- Two track rollers, one above the other, run on eccentric pins in each leg of a travelling carriage. This part draws both pins tight from outside the leg and so keeps their setting.
- Datum: the middle between the pins, on the leg's milled outer face. The pad there is 56 × 176 mm with round ends.
- Pin bores 38 mm with 0.5 mm chamfers, at 52 mm above and below. Each pin ends 0.5 mm below the face and has an M16 thread in the bore's centre. Its head, inside the leg, clamps the roller's inner ring against the leg.
- Load: a roller brings up to 42 kN at 0.5 mm eccentricity.
- Dust and plastic pellets; dry.
- 800 a year.

The roller tries to turn its pin with 42 kN × 0.5 mm = 21 N m. Friction on the inner ring, at a radius of about 23 mm and a coefficient of 0.12, needs some 8 kN of clamping.

One plate over both bores does this with one M16 screw for each pin, and two screws keep the plate itself from turning. It is 5 mm S355, laser-cut, tumbled and zinc-plated. The screw's head presses 7.5 mm inside the chamfer's edge, which bends the plate to about 160 MPa at 8 kN. If the screw is pulled harder, the plate dishes until it meets the pin, 0.5 mm down.

At 46 × 164 mm it stays on the pad and leaves 3.5 mm of bearing on each side of a bore. The holes are 17.5 mm, at ±52. There is a 10 mm hole in the middle.

The part in CadQuery (millimetres):

```python
"""Roller keeper."""

import cadquery as cq

PLAY = 0.04
CLEAR = {3: 3.4, 4: 4.5, 5: 5.5, 6: 6.6, 8: 9, 10: 11, 12: 13.5, 16: 17.5, 20: 22, 24: 26}
BAR_T = 24
ROLLER = (40, 80, 32, 30)
ROLLER_STEP = (BAR_T + ROLLER[1] + PLAY) / 2
KEEPER_T = 5

keeper = (
    cq.Workplane("XY")
    .rect(46, 164)
    .extrude(KEEPER_T)
    .edges("|Z")
    .fillet(22)
)

keeper = keeper.cut(
    cq.Workplane("XY")
    .pushPoints([(0, -ROLLER_STEP), (0, ROLLER_STEP)])
    .circle(CLEAR[16] / 2)
    .extrude(KEEPER_T)
)
keeper = keeper.cut(cq.Workplane("XY").circle(10 / 2).extrude(KEEPER_T))

result = keeper
```
